- Emergency stop for a floating robot: while this key sits on its switch the propellers may run, and pulling it off stops them.
- The switch ends in a 45 degree cone, 16 mm across at its base and 2.5 mm high, on a hexagon 17 mm across flats. A steel keeper sits in the cone's flat tip.
- The key carries a 10 x 3 mm disc magnet, which must touch that tip. It then holds with about 8 N.
- It must come off whichever way it is pulled, by hand in wet gloves or by its 2 mm lanyard.
- Room: 28 mm across, and 16 mm out from the hexagon's face.
- Sun, rain and slightly salty water. Five a year.

Coming off in every direction matters most, so nothing clips. The key has a shallow 45 degree recess, 2.2 mm deep, that matches the switch's cone. A sideways pull makes it climb the cone and tip off.

The recess is 0.3 mm shallower than the cone is high. The magnet, flush with the recess's floor, therefore lands on the keeper before the key's rim reaches the hexagon. The magnet is bonded into a 10.5 mm bore, with 1.8 mm of plastic behind it.

The body is 22 mm across and 7 mm thick, with its upper edge rounded by 2 mm. A bail 5 mm thick has a 3.8 mm eye for the lanyard and brings the height to 13.5 mm. At five a year it is sintered in PA12, which doesn't rust, with its axis upright so that the bores come out round.

The model, in FreeCAD:

```python
"""Magnet key."""

import FreeCAD as App
import Part
from FreeCAD import Vector

PRINT_PLAY = 0.5  # on the diameter, where a printed piece slips over or into another
REED_NOSE_D, REED_NOSE_L = 16, 2.5  # a 45 degree cone, off which the key tips whichever way it is pulled
KEY_D, KEY_L, KEY_GAP, KEY_EYE, KEY_BAIL, KEY_BAIL_T = 22, 7, 0.3, 4, 2.5, 5
MAGNET_D, MAGNET_T = 10, 3

depth = REED_NOSE_L - KEY_GAP
key = Part.makeCylinder(KEY_D / 2, KEY_L)
key = key.makeFillet(2, [e for e in key.Edges if abs(e.CenterOfMass.z - KEY_L) < 1e-4])

# low bail for the lanyard
r = KEY_EYE / 2 + KEY_BAIL
y = -KEY_BAIL_T / 2
eye_z = KEY_L + KEY_EYE / 2
foot_z = KEY_L - 1
left, right = Vector(-r, y, eye_z), Vector(r, y, eye_z)
outline = Part.Wire([
    Part.makePolygon([left, Vector(-r, y, foot_z), Vector(r, y, foot_z), right]).Edges[0],
    Part.LineSegment(Vector(-r, y, foot_z), Vector(r, y, foot_z)).toShape(),
    Part.LineSegment(Vector(r, y, foot_z), right).toShape(),
    Part.Arc(right, Vector(0, y, eye_z + r), left).toShape(),
])
bail = Part.Face(outline).extrude(Vector(0, KEY_BAIL_T, 0))
bail = bail.cut(Part.makeCylinder(KEY_EYE / 2 - 0.1, KEY_BAIL_T + 2, Vector(0, y - 1, eye_z), Vector(0, 1, 0)))
key = key.fuse(bail).removeSplitter()

key = key.cut(Part.makeCone(REED_NOSE_D / 2, REED_NOSE_D / 2 - depth, depth))
key = key.cut(Part.makeCylinder((MAGNET_D + PRINT_PLAY) / 2, depth + MAGNET_T))

result = key.removeSplitter()
Part.show(result)
```
